- The outer face of a chain guard on a crawler's side; it keeps hands, clothes and branches out of the drive.
- Datum: the lower shaft's axis, x up the guard's centre line, which leans 45°.
- Chain: reaches 46 round the lower shaft and 48 round the upper one. The upper shaft starts at x 369, 4.5 above the line, and moves to x 380, 6 below it, as the chain is tightened.
- Shaft ends: 2.5 behind this part's inner side.
- Three posts between the chain's strands, at x 116, 212 and 291, with threads M10, M10 and M8.
- A thin steel rim, bent round the edge, is welded behind it.
- Knocks from branches and boots; rain and mud.
- 200 a year.

The face has to cover two wheels and the chain between them, so its outline is a slot with round ends. I put the ends' centres 378 apart, near the far end of the upper shaft's travel, and give them a 60 radius. Inside a 1.5 mm rim the chain then keeps about 4 mm of room, even when it is fully tightened.

Sheet DC01 of 1.5 mm is enough. The rim stiffens the edge and the three posts support the middle. Both ends overhang the posts, so a hard kick there could still push the face onto a shaft end.

All three screw holes lie on the centre line, since the posts stand between the strands. They are 11, 11 and 9 wide, normal clearance for their threads.

The part is flat, 498 × 120, and comes straight off the laser. Face and rim are welded and then powder coated together.

The model, in CadQuery:

```python
"""Guard face. The origin lies on the drive shaft, x runs up the chain."""

import cadquery as cq

CLEAR = {3: 3.4, 4: 4.5, 5: 5.5, 6: 6.6, 8: 9, 10: 11, 12: 13}  # clearance holes, ISO 273
GUARD_C = 378
GUARD_R = 60
GUARD_T = 1.5
GUARD_SCREWS = ((116, 10), (212, 10), (291, 8))  # distance from the drive shaft, thread


face = (
    cq.Workplane("XY")
    .center(GUARD_C / 2, 0)
    .slot2D(GUARD_C + 2 * GUARD_R, 2 * GUARD_R)
    .extrude(GUARD_T)
)
for distance, thread in GUARD_SCREWS:
    face = face.cut(
        cq.Workplane("XY").center(distance, 0).circle(CLEAR[thread] / 2).extrude(GUARD_T)
    )

result = face
```
